An upright casing is needed round a 355 nm laser beam where it climbs from a mirror housing to an optics deck. Heights count from the floor of the housing's socket, which is 36.3 mm in bore and 12 mm deep, with a 19 mm beam hole below it. The deck's underside is at 220 mm and has a 20 mm beam hole on the same axis. A sliding sleeve of 36.3 mm bore closes the upper joint: its lower end stands at 188 mm, and its M4 locking screw presses on the casing at 196 mm. For mirror cleaning the sleeve is slid down, and the casing must then lift out of the socket and leave sideways with the deck in place. It carries only its own weight and the screw's pressure, and sees stray ultraviolet light in a clean room at 20 to 25 °C; 60 are needed a year.

The length is caught between two needs. The locking screw at 196 mm has a 2 mm radius, so the tube must reach past 198 mm. To leave the 12 mm socket it must rise 12 mm below a deck at 220 mm, so it must stay under 208 mm. I take 202 mm: the screw lands 6 mm below the top edge, and 18 mm of headroom leaves 6 mm to spare when the tube is lifted out.

The outside is 36 mm, a 0.3 mm sliding fit in socket and sleeve. A 2 mm wall leaves a 32 mm bore, well clear of the 19 and 20 mm beam holes, and gives the screw solid metal to press on.

Aluminium 6063-T6 tube comes in this form, so the piece only needs sawing to length. Black anodising absorbs stray light and stands up to ultraviolet, which would age a plastic tube. It weighs 214 mm² x 202 mm x 2.7 g/cm³ = 117 g, easily lifted with one hand.

CAD program (CadQuery, mm):

```python
"""Beam tube."""

import cadquery as cq

COLUMN = (116, 150, 330)
LASER_PLATE = (-397, 545, 312, 468, 20)

BEAM_TUBE = 36
HOUSING_H = 102
TUBE_SEAT = 12
TUBE_LIFT = 18

result = (
    cq.Workplane("XY")
    .circle(BEAM_TUBE / 2)
    .circle((BEAM_TUBE - 4) / 2)
    .extrude(COLUMN[2] - LASER_PLATE[4] - HOUSING_H + TUBE_SEAT - TUBE_LIFT)
)
```
